Two of these drive a small toy; 400,000 are needed a year. Measure along the axle from the tyre's inner side, outward positive, in mm.
- Axle: 2 mm steel, ending at +6.2. It is knurled from 1 to 8 mm short of that end. It must turn the wheel without slip at 80 mN m, both ways.
- Tyre: soft rubber, 31 outside and 8 wide. Its bore is 26.4 at the inner side and 26.0 at the outer. It is put on from outside and must not creep toward the toy.
- Gearbox: its bearing ends at -4.0, and the wheel must not rub on it.
- Belly: a wall stands beside the wheel, no nearer than -1.9. A slot 5.4 wide lets the axle through.
- Load: about 2 N in normal driving, more when a child presses on the toy.
- Use: indoor floors, with dust and hair.

Torque sets the hub. 80 mN m at a radius of 1 mm is 80 N, spread over the 7 mm knurl: 80 / (π x 2 x 7) = 1.8 MPa in shear. ABS carries that, so the wheel is a single ABS moulding pressed on the axle, with no key or screw.

The hub is 5 mm across, passes through the belly's 5.4 mm slot, and ends at -3.4, 0.6 mm short of the gearbox. That length covers the whole knurl. Its bore is closed outside, so the axle's end doesn't show.

The rim is 26.6 mm at the outside and about 27 mm at the inside. The tyre slides over the small end and is stretched by 0.6 mm. A flange of 29 mm behind it stops it on the toy's side and keeps 0.9 mm from the belly's wall.

A 2 mm web and five ribs of 1.5 mm carry the load from rim to hub, in place of a solid disc that would sink as it cools.

The part in CadQuery (millimetres):

```python
"""Wheel. z is out along the axle, from the tyre's inner side."""

import math
import cadquery as cq

COVE = 0.6
DRAFT = 0.7
SHAFT_D = 2
LIGHT_PRESS = 0.012
WHEEL_W = 8
WHEEL_Y = 35
RIM_D = 26.6
RIM_DRAFT = 1.5
SPOKES, WHEEL_HUB_D = 5, 5
AXLE_L, AXLE_W, WHEEL_HUB_W = 30, -7.3, 13.1  # the axle's and the hub's inner ends count from the front of the motor in the gearbox, at z = -16.5
TOWER_HALF = 14.5


def drafted(d, length, draft=DRAFT):
    """The radius of a drafted boss or hole, d across at its tip, at a length from the tip."""
    return d / 2 + math.tan(math.radians(draft)) * length


def inside_corner(edge):
    """The sharp inside edges, all but the tyre's seat."""
    c = edge.Center()
    if abs(c.z + 1) < 0.01:  # the hub's inner end on the disc
        return edge.Length() < 2 * math.pi * WHEEL_HUB_D
    if not 0.9 < c.z < WHEEL_W - 0.9 or math.hypot(c.x, c.y) > RIM_D / 2 - 1:
        return False
    return c.z < WHEEL_W - 1.1 or edge.geomType() != "LINE"  # the spokes' top sides stay sharp


inner = WHEEL_HUB_W + TOWER_HALF - WHEEL_Y + WHEEL_W / 2
hub_top = WHEEL_W - 0.3

# rim, disc and hub
wheel = (
    cq.Workplane("XZ")
    .polyline(
        [
            (0, inner),
            (WHEEL_HUB_D / 2, inner),
            (drafted(WHEEL_HUB_D, -1 - inner), -1),
            (drafted(RIM_D + 2.4, 1, RIM_DRAFT), -1),
            (RIM_D / 2 + 1.2, 0),
            (drafted(RIM_D, WHEEL_W, RIM_DRAFT), 0),
            (RIM_D / 2, WHEEL_W),
            (drafted(RIM_D - 3, WHEEL_W - 1, RIM_DRAFT), WHEEL_W),
            (RIM_D / 2 - 1.5, 1),
            (drafted(WHEEL_HUB_D, hub_top - 1), 1),
            (WHEEL_HUB_D / 2, hub_top),
            (0, hub_top),
        ]
    )
    .close()
    .revolve(360, (0, 0, 0), (0, 1, 0))
)

spoke_start, spoke_end = 2, RIM_D / 2 - 0.8
spokes = (
    cq.Workplane("XY", origin=(0, 0, 0.5))
    .polarArray((spoke_start + spoke_end) / 2, 0, 360, SPOKES)
    .rect(spoke_end - spoke_start, 2 * 0.75)
    .extrude(WHEEL_W - 1 - 0.5, taper=DRAFT)
)
wheel = wheel.union(spokes)
wheel = wheel.edges().filter(inside_corner).fillet(COVE)

# a hole with a lead-in at the hub's inner end
bore_r = (SHAFT_D - LIGHT_PRESS) / 2
bore_end = inner + AXLE_W + AXLE_L - WHEEL_HUB_W + 0.2
bore = (
    cq.Workplane("XZ")
    .polyline(
        [
            (0, inner),
            (bore_r + 0.25, inner),
            (bore_r, inner + 0.25),
            (bore_r, bore_end),
            (0, bore_end),
        ]
    )
    .close()
    .revolve(360, (0, 0, 0), (0, 1, 0))
)

result = wheel.cut(bore)
```
